- Rear half of a tilting camera drum; it closes the drum behind the cameras and stiffens it.
- Datum: drum axis along x, middle of the drum at x = 0, y rearward.
- Front half: meets this one on the plane y = 0; 76 mm outside, 74.4 mm inside. A rib 0.8 mm wide round each of its ends narrows it to 69 mm there.
- End discs bear at x = ±33.5. For this half, each has two 2.4 mm holes, 34.8 mm from the axis, 45 degrees above and below the rearward direction.
- A servo reaches 21 mm in from one disc, within 23 mm of the axis; cables and two cameras share the room.
- The halves come together along y.
- Loads: up to 0.18 N m between the discs, and about 10 N on the whole drum at landing.
- Light weight matters; outdoors, dry.
- 100 needed yearly.

Mass hanging under the craft costs flight time, so this is a 0.8 mm shell with stiffness only where it is needed. It is printed in nylon powder; 100 a year don't justify a mould.

Three ribs, each 0.8 mm wide, run round the inside at both ends and in the middle. They reach in to a radius of 34.5 mm, so the half shell keeps its shape and the servo and cables keep their room. The end ribs also give the discs a face to bear on.

Four bosses, 5.4 mm across, take thread-forming screws through the discs. Those screws tie the two halves together, so the long seam needs none.

Along the seam, a tongue at top and bottom reaches 2 mm under the front half with 0.25 mm of play. It lines up the thin edges and covers the gap. Each is 63 mm long and stops 2 mm short of the drum's ends.

The part in CadQuery (millimetres):

```python
"""Drum rear."""

from math import cos, radians, sin
import cadquery as cq

SHELL = 0.8  # wall of the sintered shells
PILOT_D, PILOT_DEPTH, BOSS_D = 1.7, 6.5, 4.8  # for thread-forming screws of 2.2
DRUM_D, DRUM_L, DRUM_SCREW_R, DRUM_SCREWS = 76, 67, 34.8, (45, 135, 225, 315)
DRUM_RING = 3.5  # depth of all the ribs, from the drum's outside


def drum_screws():
    return [(DRUM_SCREW_R * cos(radians(a)), DRUM_SCREW_R * sin(radians(a))) for a in DRUM_SCREWS]


def drum_half(side, *more_rings):
    rings = [-(DRUM_L - SHELL) / 2, (DRUM_L - SHELL) / 2, *more_rings]
    half = cq.Workplane("YZ").circle(DRUM_D / 2).circle(DRUM_D / 2 - SHELL).extrude(DRUM_L / 2, both=True)
    for x in rings:
        half = half.union(
            cq.Workplane("YZ", origin=(x, 0, 0))
            .circle(DRUM_D / 2 - SHELL / 2)
            .circle(DRUM_D / 2 - DRUM_RING)
            .extrude(SHELL / 2, both=True)
        )
    half = half.intersect(cq.Workplane("XY").box(2 * DRUM_L, DRUM_D, 2 * DRUM_D).translate((0, side * DRUM_D / 2, 0)))

    screws = [(y, z) for y, z in drum_screws() if y * side > 0]
    for end in (-1, 1):
        face = cq.Workplane("YZ", origin=(end * DRUM_L / 2, 0, 0)).pushPoints(screws)
        half = half.union(face.circle(BOSS_D / 2 + 0.3).extrude(-end * (PILOT_DEPTH + 0.5)))
        half = half.cut(face.circle(PILOT_D / 2).extrude(-end * (PILOT_DEPTH + 0.5)))
    return half


lap = DRUM_D / 2 - SHELL - 0.25
rear = drum_half(1, 0)
for side in (-1, 1):  # tongues that lap under the front half
    rear = rear.union(
        cq.Workplane("YZ")
        .polyline([
            (-2, side * (lap - 0.1)),
            (0.3, side * lap),
            (0.3, side * (lap + 0.5)),
            (2.5, side * (lap + 0.5)),
            (1, side * (lap - 0.9)),
            (-2, side * (lap - 0.9)),
        ])
        .close()
        .extrude(DRUM_L / 2 - 2, both=True)
    )

result = rear
```
